Staff type room numbers on a touch tablet set at a slant in the robot's head. Design the part that holds it over the shelf below. Datum: shelf surface on the robot's axis; y rearward, z up.

- Tablet: 190 × 146 × 11, 0.42 kg. Its back passes through y = 88, z = 56.4 and rises 10 degrees toward the rear.
- Its M4 threads are at x = ±37.5, 49 ahead of that point and 1 behind it, measured along the slope.
- Plugs leave its back at x = ±70, each 9 wide.
- Shelf: M4 screws come up from below at (±35, 10) and (±35, 118).
- A lamp on the shelf reaches back to y = -5.
- Finger pressure: 50 N anywhere on the screen, whose rear edge is at y = 148.
- Needed: 3,000 a year, for a dry interior.

One strip of sheet bent into a hat has a sloping top for the tablet and two feet for the shelf, with nothing to join. I take 2 mm mild steel, laser-cut, bent four times and zinc plated.

The legs differ in height, about 44 at the front and 58 at the rear, and that sets the 10 degrees. They stand at y = 24 and 104.

The worst press is at the screen's rear edge, 44 behind the rear leg: at most 50 × 44 / (87 × 2² / 6) = 38 MPa in the top, across the tablet's screw holes. That is low for this steel.

The width of 96 takes the tablet's threads with 10 to spare at each side, and stays 17 inside the plugs, so they can be pulled with the tablet in place. The front foot begins at y = 2, 7 behind the lamp.

The feet carry clinch nuts, because the shelf's screws come from below. The tablet's own screws pass up through 4.5 mm holes in the slope.

The model, in FreeCAD:

```python
"""Tablet stand."""

import math
import FreeCAD as App
import Part
from FreeCAD import Vector

CLEAR = {3: 3.4, 4: 4.5, 5: 5.5, 6: 6.6}
NUT_HOLE = {3: 4.2, 4: 5.4, 5: 6.4}  # for self-clinching nuts


def tan(degrees):
    return math.tan(math.radians(degrees))


def pattern(dx, dy, centre=(0, 0)):
    """Two or four points, dx and dy to each side of a centre."""
    return [(centre[0] + x, centre[1] + y) for y in sorted({-dy, dy}) for x in sorted({-dx, dx})]


WALL = 3
SCREEN_Y = 85
SCREEN_Z = 956.5
SCREEN_TILT = 10
SCREEN = App.Placement(Vector(0, SCREEN_Y, SCREEN_Z), App.Rotation(Vector(1, 0, 0), SCREEN_TILT))
PLATE = 3
SHEET = 2
ROOF_Z = 880
ROOF_TOP = ROOF_Z + PLATE
GASKET_T = 3.4
TABLET_T = 11
TABLET_HOLES = pattern(37.5, 25, (0, -24))
TABLET_FACE = SCREEN * App.Placement(Vector(0, 0, -WALL - GASKET_T), App.Rotation())
TABLET_BACK = TABLET_FACE * App.Placement(Vector(0, 0, -TABLET_T), App.Rotation())
STAND_W, STAND_Y0, STAND_Y1, STAND_FOOT = 96, 24, 104, 22
STAND_SCREWS = [(x, y) for y in (STAND_Y0 - 14, STAND_Y1 + 14) for x in (-35, 35)]


def bent(points, t, width):
    """A sheet, centred on x = 0, whose middle follows the (y, z) points, with an inner radius of one thickness."""
    line = [Vector(0, y, z) for y, z in points]
    normals = [Vector(1, 0, 0).cross(b - a).normalize() for a, b in zip(line, line[1:])]
    pairs = list(zip(normals[:1] + normals, normals + normals[-1:]))
    offsets = [(a + b) * (t / 2 / (1 + a.dot(b))) for a, b in pairs]
    corners = [p - o for p, o in zip(line, offsets)] + [p + o for p, o in zip(line, offsets)][::-1]
    section = Part.Face(Part.makePolygon(corners + corners[:1]))
    section.translate(Vector(-width / 2, 0, 0))
    sheet = section.extrude(Vector(width, 0, 0))

    inner, outer = [], []
    for p, o, (a, b) in list(zip(line, offsets, pairs))[1:-1]:
        inward = o if a.cross(b).x > 0 else o * -1
        inner.append(p + inward)
        outer.append(p - inward)
    for radius, bends in ((t, inner), (2 * t, outer)):
        edges = [e for e in sheet.Edges if any(e.CenterOfMass.distanceToPoint(p) < 0.01 for p in bends)]
        sheet = sheet.makeFillet(radius, edges)
    return sheet


middle, foot = TABLET_BACK.multVec(Vector(0, 0, -SHEET / 2)), SHEET / 2
front, rear = [(y, middle.z - ROOF_TOP + (y - middle.y) * tan(SCREEN_TILT)) for y in (STAND_Y0, STAND_Y1)]
stand = bent(
    [(STAND_Y0 - STAND_FOOT, foot), (STAND_Y0, foot), front, rear, (STAND_Y1, foot), (STAND_Y1 + STAND_FOOT, foot)],
    SHEET,
    STAND_W,
)

# the drills stand out 1 mm on each side of the sheet
holes = [Part.makeCylinder(NUT_HOLE[4] / 2, SHEET + 2, Vector(x, y, -1)) for x, y in STAND_SCREWS]
back = App.Placement(Vector(0, 0, -ROOF_TOP), App.Rotation()) * TABLET_BACK
up = back.Rotation.multVec(Vector(0, 0, 1))
for x, y in TABLET_HOLES:
    holes.append(Part.makeCylinder(CLEAR[4] / 2, SHEET + 2, back.multVec(Vector(x, y, -SHEET - 1)), up))

result = stand.cut(holes)
Part.show(result)
```
